This is the sliding door of a delivery robot's lower cabin. It rises 264 mm to open, behind the upper door and in front of a fixed ledge.

Datum: floor, centreline, wheel axle; the front is −y.
- Cabin mouth: 309 wide, z 281 to 506.
- Ledge: front at y −214, z 511 to 563, 319 wide, front corners rounded at 14.
- Upper door's inner lip: y −223 in front and x ±188 at the sides, corner radius 40. It starts at z 545, and no gap may show under it.
- Upper door's two arms: behind that door they reach in to x ±176.7, at y −204 to −202.5 and z 654 to 824.
- Behind the door's sides lies a fixed frame with its face at y −181.
- A rubber safety edge below has its top at z 281.
- Two lifting arms offer faces at y −188 with holes at x ±166.2, z 348, 437 and 526.

The drive pushes with 60 N at most. Guests touch and wipe it. 2,000 a year.

Between ledge and upper door there are 9 mm of depth, and the door must pass both on its whole way. A 3 mm ABS moulding fits there: outer face at y −220, inner at −217. That leaves 3 mm to the upper door's lip and 3 to the ledge.

It is 358 mm wide and turns round both corners at a radius of 37 mm. So it clears the upper door's arms by 2.8 mm when it is up. The wings end at y −183, 2 mm before the frame. They stiffen the thin face and hide the lifting arms.

In height it runs from z 282, 1 mm over the safety edge, to 556. So it overlaps the upper door's foot by 11 mm.

Six bosses inside the corners, 6.4 mm thick, meet the arms. Their pilots are 16 mm deep and take screws from behind, which leaves the outside plain. The bosses end 1 mm inside the outer face. Top and bottom edges of the wings have 0.6 degrees of draft.

The model, in FreeCAD:

```python
"""Lower door."""

import math
import FreeCAD as App
import Part
from FreeCAD import Vector

WIDTH, LENGTH, CORNER = 396, 466, 50
HALF_L = LENGTH / 2
WALL = 3
DRAFT = 0.6
WING_Y = HALF_L - CORNER  # where doors and rear panel end
BUMPER_H = 11
BOSS_D = 6.4
PILOT_D = 2.3
DECK_Z, DECK_T, MID_Z, HEAD_Z = 252, 5, 560, 902
DECK_TOP = DECK_Z + DECK_T
LINER_T = 3
LINER_PAD_T = 10
LINER_Z = {"lower": (DECK_TOP + LINER_PAD_T, 509), "upper": (MID_Z, 900)}  # undersides and tops of the two cabins' liners
EDGE_Z = {"lower": LINER_Z["lower"][0] + LINER_T, "upper": HEAD_Z}
EDGE_GAP = 1
DOOR_Z = {"lower": (EDGE_Z["lower"] + BUMPER_H + EDGE_GAP, 556), "upper": (545, EDGE_Z["upper"] - BUMPER_H - EDGE_GAP)}
LOWER_HALF_W = 179
LOWER_FRONT = 220
EARS = {"lower": (166.2, -188, (348, 437, 526)), "upper": (180.7, -204, (668, 739, 810))}  # x of the screws, y of the seats, heights
SIDES = (-1, 1)


def lean(height, angle=DRAFT):
    return height * math.tan(math.radians(angle))


def cones(y, points, d, length, draft=DRAFT):
    """Drafted bosses or cored holes: d at y, growing by the draft along length toward the front."""
    return [
        Part.makeCone(d / 2, d / 2 + lean(length, draft), length, Vector(x, y, z), Vector(0, -1, 0))
        for x, z in points
    ]


def pilots(y, points, depth, d=PILOT_D):
    return cones(y, points, d, depth, -DRAFT)


def wrap(half_w, front, z0, z1, inset=0):
    """A face with its two round corners, as a solid: the outside of a door."""
    r = front - WING_Y - inset
    x, y = half_w - inset, front - inset
    c = r * (1 - math.sqrt(0.5))  # from the square corner to the middle of the arc
    left, right = Vector(-x, -WING_Y, z0), Vector(x, -WING_Y, z0)
    front_left, front_right = Vector(-x + r, -y, z0), Vector(x - r, -y, z0)
    profile = Part.Wire([
        Part.Arc(left, Vector(-x + c, -y + c, z0), front_left).toShape(),
        Part.LineSegment(front_left, front_right).toShape(),
        Part.Arc(front_right, Vector(x - c, -y + c, z0), right).toShape(),
        Part.LineSegment(right, left).toShape(),
    ])
    body = Part.Face(profile).extrude(Vector(0, 0, z1 - z0))

    drop = lean(2 * CORNER)
    end = -(WING_Y + 2 * CORNER)
    side = Part.makePolygon([
        Vector(-WIDTH, -WING_Y, z0),
        Vector(-WIDTH, -WING_Y, z1),
        Vector(-WIDTH, end, z1 - drop),
        Vector(-WIDTH, end, z0 + drop),
        Vector(-WIDTH, -WING_Y, z0),
    ])
    return body.common(Part.Face(side).extrude(Vector(2 * WIDTH, 0, 0)))


def door_bosses(door, outside):
    x, y, heights = EARS[door]
    points = [(s * x, z) for s in SIDES for z in heights]
    bosses = cones(y, points, BOSS_D, 30)
    holes = pilots(y, points, {"lower": 16, "upper": 11}[door])
    return [boss.common(outside).cut(hole) for boss, hole in zip(bosses, holes)]


z0, z1 = DOOR_Z["lower"]
door = wrap(LOWER_HALF_W, LOWER_FRONT, z0, z1)
door = door.cut(wrap(LOWER_HALF_W, LOWER_FRONT, z0 - 5, z1 + 5, WALL))
door = door.multiFuse(door_bosses("lower", wrap(LOWER_HALF_W, LOWER_FRONT, z0, z1, 1)))

result = door.removeSplitter()
Part.show(result)
```
